This plate joins a feeder's levelling screws to the post under it. Take the centre of its top face as datum, with x along the feed. The post is 55 × 30 mm, long side along x, and has M6 threads at x = ±14 mm, 14 mm deep. Four M5 levelling screws pass at x = ±45, y = ±21.5 mm, each held by a flange nut 11.8 mm across on either face. They carry about 2 kg and a shaking force of 22 N along x, up to 59 mm above the datum, with a rocking couple of about 2 N·m. The plate should stay within 115 × 65 mm to keep the stand slim. We need 200 a year for indoor use.

The nuts set the outline. A flange at y = 21.5 mm reaches 27.4 mm, so a width of 55 mm just supports it all round. A length of 104 mm leaves 7 mm beyond the screw centres.

The shake adds only (22 × 59 + 2000) / 90 = 37 N to a pair of screws, so strength does not decide the thickness. At 10 mm, the M6 countersinks are 3.4 mm deep and leave 6.6 mm of plate under them. An M6 × 20 screw then enters the post by 10 mm. The countersunk heads also centre the plate on the post.

S235 plate is laser-cut to its outline with 2 mm corner chamfers. The holes are drilled in a jig, which keeps the 90 × 43 mm pattern the same from plate to plate. The levelling holes are 5.5 mm, for easy passage. Nickel plating follows.

CAD program (FreeCAD, mm):

```python
"""Head plate 100. Its underside lies on z = 0; the datum, the centre of its top face, is at z = 10."""

import FreeCAD as App
import Part
from FreeCAD import Vector

CLEARANCE = {3: 3.4, 4: 4.5, 5: 5.5, 6: 6.6, 8: 9}
COUNTERSINK = {4: 8.96, 6: 13.44}  # ISO 10642 head
PLATE_T = 10
PLATE_CHAMFER = 2
COLUMN_SCREW = (6, 20)
COLUMN_PITCH = 28

base_l = 104
base_w = 55
level_pitch = (90, 43)
level_screw = (5, 70)  # screws are (thread, length)


def pair(pitch):
    return (-pitch / 2, pitch / 2)


def across(pitch):
    return [(x, 0) for x in pair(pitch)]


def corners(pitch):
    return [(x, y) for x in pair(pitch[0]) for y in pair(pitch[1])]


plate = Part.makeBox(base_l, base_w, PLATE_T, Vector(-base_l / 2, -base_w / 2, 0))
plate = plate.makeChamfer(PLATE_CHAMFER, [e for e in plate.Edges if e.BoundBox.ZLength > PLATE_T / 2])

holes = []
sink_r = COUNTERSINK[COLUMN_SCREW[0]] / 2
for x, y in across(COLUMN_PITCH):
    holes.append(Part.makeCylinder(CLEARANCE[COLUMN_SCREW[0]] / 2, PLATE_T + 2, Vector(x, y, -1)))
    # 90 degree countersink, as deep to its tip as its radius
    holes.append(Part.makeCone(0, sink_r, sink_r, Vector(x, y, PLATE_T - sink_r)))
for x, y in corners(level_pitch):
    holes.append(Part.makeCylinder(CLEARANCE[level_screw[0]] / 2, PLATE_T + 2, Vector(x, y, -1)))

for hole in holes:
    plate = plate.cut(hole)

result = plate
Part.show(result)
```
